A PTFE cup runs dry in this part at 1,400 strokes a minute, in a pump that reaches 2 bar and is cooled by air. From the face of the crankcase deck, the cup's 40 mm lip travels between 7 and 18 mm up; the deck has a seat of 47.1 mm, 5.8 mm deep, which a 19 mm wide gate for the rod cuts open on one side, and a valve plate lies 19.5 mm up. Under that plate is a square cap, 5.5 mm thick with a 47.1 mm hole, which this part must support against the pull of four M4 screws on a 45 mm square, and a 41 x 2 mm O-ring, stretched to 41.6 mm inside diameter in the plate's groove, seals on the upper rim, for which 0.1 mm of gap is wanted. Each year takes 40,000.

Dry PTFE needs a hard, smooth partner. The part is 6063-T6, honed, hard anodised, and polished again in the bore to Ra 0.3.

The section is the same all along, so it is sawn from an extrusion. A 48 mm barrel has four fins on each side, 51 mm across, which leave the corners free for the screws. They cool, and they also carry the clamping: the shoulder of the barrel alone has less than 70 mm² to bear on the deck, and the fin ends add about 180 mm², without the two that lie over the gate.

Both ends are turned to a 47 mm spigot, 5.4 mm long, with 14 mm of finned length between. The lower spigot centres in the deck, the upper one in the cap, where it ends 0.1 mm below the valve plate. As both ends are alike, the part can't go in upside down.

CAD program (FreeCAD, mm):

```python
"""Cylinder. Alike at both ends; the fins carry the pull of the head screws."""

import math

import FreeCAD as App
import Part
from FreeCAD import Vector

BORE = 40
BARREL_D, SPIGOT_D, FIN_H = 48, 47, 14
FIN_AT, FIN_T, FIN_SPAN = (7, 16.5), 2.4, 51
CAP_T = 5.5
SPIGOT_L = CAP_T - 0.1

ORIGIN, UP = Vector(0, 0, 0), Vector(0, 0, 1)


def is_fin_root(edge):
    """An upright edge where the side of a fin meets the barrel."""
    c = edge.CenterOfMass
    return (
        abs(c.z - FIN_H / 2) < 0.01
        and abs(math.hypot(c.x, c.y) - BARREL_D / 2) < 0.01
        and 1 < min(abs(c.x), abs(c.y))
    )


def make_fin(at):
    """A round-ended fin along X, centred on y = at."""
    r = FIN_T / 2
    x = FIN_SPAN / 2 - r
    a, b = Vector(-x, at - r, 0), Vector(x, at - r, 0)
    c, d = Vector(x, at + r, 0), Vector(-x, at + r, 0)
    outline = [
        Part.LineSegment(a, b),
        Part.Arc(b, Vector(x + r, at, 0), c),
        Part.LineSegment(c, d),
        Part.Arc(d, Vector(-x - r, at, 0), a),
    ]
    wire = Part.Wire([curve.toShape() for curve in outline])
    return Part.Face(wire).extrude(Vector(0, 0, FIN_H))


# The extruded section: a barrel with four fins a side, which leave the corners to the screws.
offsets = [side * at for at in FIN_AT for side in (1, -1)]
fins = [make_fin(at) for at in offsets]
fins += [fin.rotated(ORIGIN, UP, 90) for fin in fins]
# Turned so that the seam of the barrel is buried where two fins cross.
barrel = Part.makeCylinder(BARREL_D / 2, FIN_H).rotated(ORIGIN, UP, 45)
finned = barrel.multiFuse(fins).removeSplitter()
finned = finned.makeFillet(0.6, [e for e in finned.Edges if is_fin_root(e)])

length = FIN_H + 2 * SPIGOT_L
bottom = Vector(0, 0, -SPIGOT_L)
spigots = Part.makeCylinder(SPIGOT_D / 2, length, bottom)
bore = Part.makeCylinder(BORE / 2, length + 2, bottom - UP)

cylinder = finned.fuse(spigots).cut(bore)
end_edges = [
    e for e in cylinder.Edges if abs(e.CenterOfMass.z - FIN_H / 2) > length / 2 - 0.01
]
cylinder = cylinder.makeChamfer(0.35, end_edges)

result = cylinder
Part.show(result)
```
